A 42 g baby monitor hangs from a pocket or waistband by this part, which must grip 1 mm cloth with at least 1 N, accept 2 mm cloth and pass a 4 mm hem undamaged. Taking the case's centre as zero (Y to the crown, Z forward), it lies in a channel 22.3 mm wide with its floor at Z -5.5, which ends in a 35 degree sill at Y -31.4 and rounds over the crown at Y 40.3; two 1.7 mm screws at X ±2.9, Y 32.5 enter the case there, and their heads must not stand out. Between Y ±26.5 the channel's floor is 23 mm wide and its sides slope outward at 35 degrees, which lets cloth pass the clip's edges. Over the crown the clip's nose ends in a recess, an arc of 31.15 mm radius that peaks at Z 2.05. The radio's antenna lies just inside the crown, the case is 85 mm long, and 30,000 are needed a year from tools with a straight pull.

Metal beside the antenna is unwelcome, so the blade itself is the spring: PA6-GF30, injection moulded in one piece. It is 22 mm wide, 1.4 to 1.6 mm thick on average, and 59.5 mm long from root to tooth. That gives 3 x 6 to 9 GPa x 7.5 mm⁴ / 59.5³ = 0.6 to 1.0 N/mm.

The tooth is moulded 1.2 mm beyond the channel's floor. On 1 mm cloth the blade is bent 2.2 mm and grips with 1.4 to 2.1 N. ABS of the same section would give 0.5 N. A 6 mm lift strains the back by about 0.6%.

Three ramps at 35 degrees lead cloth under the tooth, and its upright back hooks behind a hem. The root is 3.1 mm thick, which sinks the screw heads, and its shoulder is cored by 0.6 mm to even the wall. The tooth stands along the pull, so the tool needs no slide.

The part in FreeCAD (millimetres):

```python
"""Clip."""

import FreeCAD as App
import Part
from FreeCAD import Vector
from math import radians, sqrt, tan

LENGTH = 85
WIDTH = 44
CROWN_R = 50
RIB = 1
ROOT_R = 0.4
DRAFT = 1
PIN_DRAFT = 0.6
PLAY = 0.1
CLIP_W, CHANNEL_Z, SEAT_R, NOSE_T = 22, -6.8, 7.5, 2.2
CLIP_Z, BEND_R, NOSE, NOSE_R, EDGE_R = -8.6, 8.5, 1.9, 31, 0.45
TIP_Y, TIP_Z, TIP_LEAD = -38.5, -7.7, 0.9
BEND_Y, BEND_Z = LENGTH / 2 - BEND_R, CLIP_Z + BEND_R
BEND = [(112, CROWN_R), (90, CROWN_R), (68, 44), (45, 39), (22, 41), (0, 52)]  # angle up from the back, camber radius
BLADE_STEP, BLADE_CAMBER, FLARE = 3, [68, 84, 95] + [100] * 22, 0.7  # the blade flattens and leans out toward its tip
ROOT_Y = 30
BLADE_MID_Z = -6.95
TIP_R = 8
HOLLOW_Y, HOLLOW_W, HOLLOW_DEEP = 35.5, 12, 0.6
TOOTH_Y, TOOTH_W, TOOTH_L, RAMP, PRELOAD = -29.5, 11, 5, 35, 1.2
THROAT_Z = -5.5
CLIP_SCREWS, CLIP_SCREW_Z, COUNTERBORE_D = [(way * 2.9, 32.5) for way in (-1, 1)], -7, 3.6
CLIP_CLEAR_D = 1.9


def radius_arc(start, end, radius):
    """An arc in a YZ plane, seen from +x, that bulges to the left of its way from start to end."""
    chord = end - start
    sag = radius - sqrt(radius**2 - (chord.Length / 2) ** 2)
    left = Vector(1, 0, 0).cross(chord).normalize()
    return Part.Arc(start, (start + end) * 0.5 + left * sag, end).toShape()


def seat(start, width, wall=0):
    """The room over the channel's floor, on whose upper end the clip stands: up the back and over the crown."""
    y, z, r = LENGTH / 2 - NOSE_T - SEAT_R, CHANNEL_Z + SEAT_R, SEAT_R - wall
    floor = THROAT_Z + wall
    x = -width / 2
    foot = Vector(x, y + sqrt(r**2 - (z - floor) ** 2), floor)
    top = Vector(x, y + r, z)
    lines = Part.makePolygon(
        [top, Vector(x, y + r, WIDTH), Vector(x, start, WIDTH), Vector(x, start, floor), foot]
    )
    profile = Part.Wire([radius_arc(top, foot, r), lines])
    return Part.Face(profile).extrude(Vector(width, 0, 0))


def pins(places, d, tip, root):
    """Drafted cored holes: d across at the tip, wider toward the root."""
    length = tip - root
    root_r = d / 2 + length * tan(radians(PIN_DRAFT))
    return [Part.makeCone(root_r, d / 2, length, Vector(x, y, root)) for x, y in places]


def rib(x, y, size, tip, root):
    """A drafted rib or pad of that size at its tip."""
    height = tip - root
    spread = 2 * height * tan(radians(DRAFT))
    tip_x, tip_y = size[0] / 2, size[1] / 2
    root_x, root_y = tip_x + spread / 2, tip_y + spread / 2
    pad = Part.makeWedge(-root_x, 0, -root_y, -tip_y, -tip_x, root_x, height, root_y, tip_y, tip_x)
    # a wedge rises along y: stand it up
    pad.Placement = App.Placement(Vector(x, y, root), App.Rotation(Vector(1, 0, 0), 90))
    return pad


def camber(place, radius):
    """A section across the clip, about the middle of its back, before its underside and edges are cut."""
    half, top = CLIP_W / 2 + 1, 3.5
    sag = radius - sqrt(radius**2 - half**2)
    a, b, middle, c, d = [
        place.multVec(Vector(x, y, 0))
        for x, y in [(-half, top), (-half, sag), (0, 0), (half, sag), (half, top)]
    ]
    return Part.Wire(
        [
            Part.LineSegment(a, b).toShape(),
            Part.Arc(b, middle, c).toShape(),
            Part.LineSegment(c, d).toShape(),
            Part.LineSegment(d, a).toShape(),
        ]
    )


def under_clip():
    """All that lies under the clip: its seat, the gap under the blade, the lead-in."""
    x = -WIDTH / 2
    tip = Vector(x, TIP_Y + TIP_LEAD, TIP_Z)
    root = Vector(x, ROOT_Y, CHANNEL_Z)
    lead = Vector(x, TIP_Y - PLAY, TIP_Z - TIP_LEAD)
    blade = Part.Arc(tip, Vector(x, 0, BLADE_MID_Z), root).toShape()
    lines = Part.makePolygon(
        [root, Vector(x, ROOT_Y, 0), Vector(x, -LENGTH, 0), Vector(x, -LENGTH, TIP_Z - TIP_LEAD), lead]
    )
    profile = Part.Wire([blade, lines, radius_arc(lead, tip, 1.2 * TIP_LEAD)])
    gap = Part.Face(profile).extrude(Vector(WIDTH, 0, 0))
    corner = Vector(0, ROOT_Y, CHANNEL_Z)
    edge = min(gap.Edges, key=lambda edge: edge.CenterOfMass.distanceToPoint(corner))
    gap = gap.makeFillet(RIB, [edge])
    return gap.fuse(seat(-LENGTH, WIDTH))


def clip_hollow():
    """What is cored from under the clip's shoulder, to keep its wall even."""
    return seat(HOLLOW_Y, HOLLOW_W, -HOLLOW_DEEP)


def clip_tooth():
    """A bar that hooks under a hem, and three ramps that lead up to it. It is moulded PRELOAD beyond the throat's floor, on which it presses."""
    crest, root = THROAT_Z + PRELOAD, TIP_Z - ROOT_R
    bar = rib(0, TOOTH_Y, (TOOTH_W, RIB), crest, root)
    ramps = [
        rib(way * (TOOTH_W - RIB) / 2, TOOTH_Y - TOOTH_L / 2, (RIB, TOOTH_L), crest, root)
        for way in (-1, 0, 1)
    ]
    tooth = bar.multiFuse(ramps).removeSplitter()
    back, height = TOOTH_Y + RIB / 2, crest - root
    foot = back - TOOTH_L - RIB
    outline = [
        (foot, root),
        (back, root),
        (back - height * tan(radians(DRAFT)), crest),
        (foot + height / tan(radians(RAMP)), crest),
        (foot, root),
    ]
    profile = Part.makePolygon([Vector(-TOOTH_W, y, z) for y, z in outline])
    side = Part.Face(profile).extrude(Vector(2 * TOOTH_W, 0, 0))
    crest_edges = [
        edge
        for edge in side.Edges
        if abs(edge.tangentAt(edge.FirstParameter).x) > 0.99 and edge.CenterOfMass.z > crest - 0.01
    ]
    side = side.makeFillet(0.3, crest_edges)
    return tooth.common(side)


sections = []
for angle, radius in BEND:
    place = App.Placement(Vector(0, BEND_Y, BEND_Z), App.Rotation(Vector(1, 0, 0), 90 + angle))
    place = place.multiply(App.Placement(Vector(0, -BEND_R, 0), App.Rotation()))
    sections.append(camber(place, radius))
for k, radius in enumerate(BLADE_CAMBER, 1):
    z = CLIP_Z - FLARE * (k / len(BLADE_CAMBER)) ** 2
    place = App.Placement(Vector(0, BEND_Y - k * BLADE_STEP, z), App.Rotation(Vector(1, 0, 0), 90))
    sections.append(camber(place, radius))

plan = Part.makeBox(CLIP_W, LENGTH, 2 * WIDTH, Vector(-CLIP_W / 2, TIP_Y, -WIDTH))
tip_edges = [
    edge
    for edge in plan.Edges
    if abs(edge.tangentAt(edge.FirstParameter).z) > 0.99 and edge.CenterOfMass.y < TIP_Y + 0.01
]
plan = plan.makeFillet(TIP_R, tip_edges)
clip = Part.makeLoft(sections, True, False, False, 8).common(plan)
back = max(clip.Faces, key=lambda face: face.Area)
clip = clip.makeFillet(EDGE_R, [edge for edge in back.Edges if edge.CenterOfMass.z < 0])

nose = Part.makeCylinder(NOSE_R, 2 * LENGTH, Vector(0, -LENGTH, NOSE - NOSE_R), Vector(0, 1, 0))

result = (
    clip.common(nose)
    .cut(under_clip())
    .cut(clip_hollow())
    .fuse(clip_tooth())
    .cut(pins(CLIP_SCREWS, COUNTERBORE_D, CLIP_SCREW_Z, CLIP_Z - 1))
    .cut(pins(CLIP_SCREWS, CLIP_CLEAR_D, THROAT_Z, CLIP_Z))
)
Part.show(result)
```
